On top of the robot's mast sits a signal lamp, and people must see it from all four sides. I need the cap that covers it. Zero is the middle of the mast's top. The mast is 180 mm front to back and 210 wide, and the cap should match that outline.

An 8 mm head plate of 175 x 205 mm lies on the mast and should be hidden. The lamp rises to 38 mm. Two posts with M6 threads end 43 mm up, 30 mm behind the middle and 72 mm to each side; the cap rests on them. Four opal panes, 157 x 26 x 3 mm, go inside the walls, centred 27 mm up. It has to come off to change the lamp, and may get knocked by a door frame. 250 a year.

A shallow box folded from one sheet suits 250 a year, since it needs no tool. I use 2 mm S235, which takes a knock and the same paint as the mast.

The box measures 180 x 210 x 45 mm outside. Its roof rests on the two posts, with a 6.6 mm hole over each, and its walls come down to the mast's top. Inside, the head plate has 0.5 mm all round, so it also centres the cap.

Each wall has a slot 16 mm high with rounded corners, 145 mm long at front and rear and 115 mm on the sides. The panes overlap it by 5 mm above and below, which gives the glue a seat.

The walls stop 4.5 mm short of each corner. The bends' outside radius is 4 mm, so all four fold up without touching.

The model, in CadQuery:

```python
"""Mast cap."""

import cadquery as cq

SIDES = (-1, 1)
CLEAR = {3: 3.4, 4: 4.5, 5: 5.5, 6: 6.6, 8: 9, 10: 11}
HEIGHT = 2235
MAST_X = 10
MAST_D = 180
MAST_Y = 105
MAST_MID = MAST_X + MAST_D / 2
MAST_TOP = 2190
CAP_T, CAP_SLOTS, CAP_SLOT_H, CAP_SLOT_Z = 2, (145, 115), 16, 2217
CAP_POSTS = [(130, s * 72) for s in SIDES]


def folded(plane, t, r, half, top, reach):
    """A channel of sheet t thick, open below, with the inside bend radius r, reaching both ways from plane."""
    outer = r + t
    return (
        cq.Workplane(plane)
        .moveTo(-half, 0)
        .vLineTo(top - outer)
        .tangentArcPoint((outer, outer))
        .hLineTo(half - outer)
        .tangentArcPoint((outer, -outer))
        .vLineTo(0)
        .hLineTo(half - t)
        .vLineTo(top - outer)
        .tangentArcPoint((-r, r))
        .hLineTo(-half + outer)
        .tangentArcPoint((-r, -r))
        .vLineTo(0)
        .close()
        .extrude(reach, both=True)
    )


top, relief = HEIGHT - MAST_TOP, 2 * CAP_T + 0.5
slot_z = CAP_SLOT_Z - MAST_TOP

cap = folded("XZ", CAP_T, CAP_T, MAST_D / 2, top, MAST_Y - relief).union(
    folded("YZ", CAP_T, CAP_T, MAST_Y, top, MAST_D / 2 - relief)
)

through = 2 * (MAST_Y + 1)
slot_x = cq.Workplane("XY").box(through, CAP_SLOTS[0], CAP_SLOT_H).edges("|X").fillet(6)
slot_y = cq.Workplane("XY").box(CAP_SLOTS[1], through, CAP_SLOT_H).edges("|Y").fillet(6)
cap = cap.cut(slot_x.translate((0, 0, slot_z))).cut(slot_y.translate((0, 0, slot_z)))

cap = (
    cap.faces(">Z")
    .workplane(origin=(0, 0, top))
    .pushPoints([(x - MAST_MID, y) for x, y in CAP_POSTS])
    .hole(CLEAR[6], CAP_T)
)

result = cap
```
